We need the part that carries a breaker's moving contact and throws it open, 600,000 a year. It turns 24° on a 2 mm pin. Measure from the pin and the pole's middle plane, switch closed. To either side the housing's bosses round the pin come in to 4.95, and its walls stand at 7.25.

The live contact arm, 1.5 mm thick on the middle plane, shares the pin. It may turn 7° against this part, then its upper edge needs a stop about 5 back. Its spring, 3.1 mm across, bears forward with 17 N at 7.3 forward, 4.8 down. The opening spring, 3.2 across, bears forward with 11 N at 1.3 forward, 5.3 down, 5.3 right. The handle's 1.4 mm wire link crosses at 8.58 forward, 0.6 down; in a trip it slips 3.5 mm back, rising 8°. Allow 50 N from it, and insulate it from the arm's spring. A latch, from 2.6 left, turns on the same pin, its 4 mm hub reaching in to 0.9 left; it needs a stop and spring anchor 0.35 forward, 3.98 up. Humidity varies.

The link has to drive this part, yet slip when the latch lets go. It therefore runs in a slot 1.55 mm wide that rises 8° toward the pin and allows 3.9 mm of slip. The slot passes through a 1.8 mm plate on the right of the arm and a block that reaches 2.4 mm left, just short of the latch. Over that 5.8 mm, 50 N presses with 50 / (1.4 × 5.8) = 6 MPa.

I mould it in PBT-GF30 V0, which insulates and hardly swells with damp, so the slot keeps its fit. The arm's spring sits in a notch in the same block; a rib 1.2 mm thick stands out 3.6 mm between the two and lengthens the path to the link.

A 2.4 mm peg stops the arm, and a 1.4 mm stud serves as the latch's stop and spring anchor. The opening spring's cup is tilted by 12°, half the swing, so the spring is never skewed by more than that.

CAD program (FreeCAD, mm):

```python
"""Lever."""

import FreeCAD as App
import Part
from FreeCAD import Vector
from math import acos, atan2, cos, degrees, hypot, radians, sin, tan

PITCH = 17.5
SIDE = PITCH / 2
DRAFT = 0.5
PIN_D = 2
HUB, PIN_SEAT = 4, 4.95
HUB_END = PIN_SEAT - 0.15
FOOT_R, FOOT_ON = 8.6, 184
SLOT_L, SLOT_SPARE, SLOT_A = 3.9, 0.3, 8
THROW = 24  # lever, open to closed
WIPE = 7  # of that, after the contacts have met; play takes about 2
LINK_D = 1.4
ARM_T = 1.5
LEVER_X, LATCH_X = (1.6, 3.4), (-2.6, -4.2)  # lever to the right of the arm, latch to the left
STUD_D, STUD_R = 1.4, 4  # studs that take the legs of a torsion spring
TORSION_WIRE = 0.3
TORSION_R = 2.4
TORSION_TURNS = 4
TORSION_PITCH = 0.35
LATCH_STUD = 275
LATCH_SPRING_END = -4.5
CONTACT_SEAT = (-7.3, -1.3, -4.8)  # from, to, height
OPENING_SEAT = (-1.3, -5.3)
X = Vector(1, 0, 0)


def polar(r, angle, about=(0, 0)):
    return about[0] + r * cos(radians(angle)), about[1] + r * sin(radians(angle))


def turned(point, angle, to=(0, 0)):
    return polar(hypot(point[0], point[1]), degrees(atan2(point[1], point[0])) + angle, to)


def box(y0, z0, y1, z1, r=0):
    return [(y0, z0, r), (y1, z0, r), (y1, z1, r), (y0, z1, r)]


def section(points, x, inset=0):
    """Corners of a counter-clockwise outline at x, moved in by inset: one point, or three on the arc of a round."""
    corners = []
    for i, point in enumerate(points):
        p = Vector(x, point[0], point[1])
        before = Vector(x, *points[i - 1][:2])
        after = Vector(x, *points[(i + 1) % len(points)][:2])
        n1 = X.cross(p - before).normalize()
        n2 = X.cross(after - p).normalize()
        miter = (n1 + n2) * (1 / (1 + n1.dot(n2)))
        r = point[2] if len(point) > 2 else 0
        if r:
            centre = p + miter * r
            middle = (n1 + n2).normalize()
            corners.append([centre - n * (r - inset) for n in (n1, middle, n2)])
        else:
            corners.append([p + miter * inset])
    return corners


def face(corners):
    edges = []
    for i, corner in enumerate(corners):
        if len(corner) == 3:
            edges.append(Part.Arc(*corner).toShape())
        edges.append(Part.makeLine(corner[-1], corners[(i + 1) % len(corners)][0]))
    return Part.Face(Part.Wire(edges))


def pad(points, start, end, draft=0):
    """Feature: an outline of corners (y, z) or (y, z, radius), extruded from start to end."""
    base = section(points, start)
    if not draft:
        return face(base).extrude(X * (end - start))
    top = section(points, end, abs(end - start) * tan(radians(draft)))
    faces = [face(base), face(top)]
    for i, (a, b) in enumerate(zip(base, top)):
        if len(a) == 3:
            centre = Part.Arc(*a).toShape().Curve.Center
            angle = degrees((a[0] - centre).getAngle(a[2] - centre))
            faces.append(Part.makeLine(a[0], b[0]).revolve(centre, X, angle))
        j = (i + 1) % len(base)
        faces.append(Part.Face(Part.makePolygon([a[-1], base[j][0], top[j][0], b[-1], a[-1]])))
    return Part.makeSolid(Part.makeShell(faces))


def boss(at, d, start, end, draft=0):
    """Feature: a round boss or hole."""
    high, base = abs(end - start), Vector(start, *at)
    if draft:
        return Part.makeCone(d / 2, d / 2 - high * tan(radians(draft)), high, base, X * (end - start))
    return Part.makeCylinder(d / 2, high, base, X * (end - start))


OPENING_CUP = [(0, 2.5), (-1.5, 1), (-1.5, -2.5), (1.5, -2.5), (1.5, -1.7), (0, -1.7), (0, 1.7), (1.5, 1.7), (1.5, 2.5)]
LEG_LEAD = degrees(acos((TORSION_R + TORSION_WIRE / 2 + STUD_D / 2) / STUD_R))
TORSION_ANGLE = 360 * TORSION_TURNS + 180 - 2 * LEG_LEAD
TORSION_L = TORSION_PITCH * TORSION_ANGLE / 360
LATCH_SPRING_X = LATCH_SPRING_END - TORSION_L

near, far = LEVER_X
left = LATCH_X[0] + 0.2
y0, _, z = CONTACT_SEAT
front, stud = [(-10.8, 1.7, 1.5), (-10.8, -3.4, 1), (-8.5, -7.4, 0.5)], polar(STUD_R, LATCH_STUD + 180)
lever = pad([*front, (0.3, -7.4), (0.3, -2.8), (6.7, 0), (6.7, 3.2, 0.5), (0, 3.2, 3)], near, far)
lever = lever.multiFuse([
    boss((0, 0), HUB, ARM_T / 2 + 0.15, HUB_END),
    # Block with the link's slot and the contact spring's seat, and a barrier between the two
    pad([*front, (y0 + 1.3, -7.4), (y0 + 1.3, z - 1.65), (y0, z - 1.65), (y0, z + 1.65), (-2.4, z + 1.65), (-2.4, -2.5), (-3, -1.5), (-3, 1.7)], near, left, DRAFT),
    pad(box(-10.4, z + 1.7, -2.8, -1.9), left, -6, DRAFT),
    boss(turned((5.1, 0.9), WIPE), 2.4, near, -ARM_T / 2),  # stops the arm
    pad([turned(p, THROW / 2, OPENING_SEAT) for p in OPENING_CUP], near, far + 3, DRAFT),
    boss(stud, 2.2, near, far),
    boss(stud, 2.2, near, left, DRAFT),
    boss(stud, STUD_D, left, LATCH_SPRING_X, DRAFT),  # stops the latch, and takes its spring
]).removeSplitter()
lever = lever.cut(boss((0, 0), PIN_D + 0.1, -SIDE, SIDE))

foot = polar(FOOT_R, FOOT_ON)
slot_r = (LINK_D + 0.15) / 2
slot_start, slot_end = polar(-SLOT_SPARE, SLOT_A, foot), polar(SLOT_L, SLOT_A, foot)
a, b, c = [Vector(-SIDE, *polar(slot_r, SLOT_A + t, slot_start)) for t in (90, 180, 270)]
d, e, f = [Vector(-SIDE, *polar(slot_r, SLOT_A + t, slot_end)) for t in (-90, 0, 90)]
slot = Part.Wire([
    Part.Arc(a, b, c).toShape(),
    Part.makeLine(c, d),
    Part.Arc(d, e, f).toShape(),
    Part.makeLine(f, a),
])
lever = lever.cut(Part.Face(slot).extrude(X * (2 * SIDE)))

result = lever
Part.show(result)
```
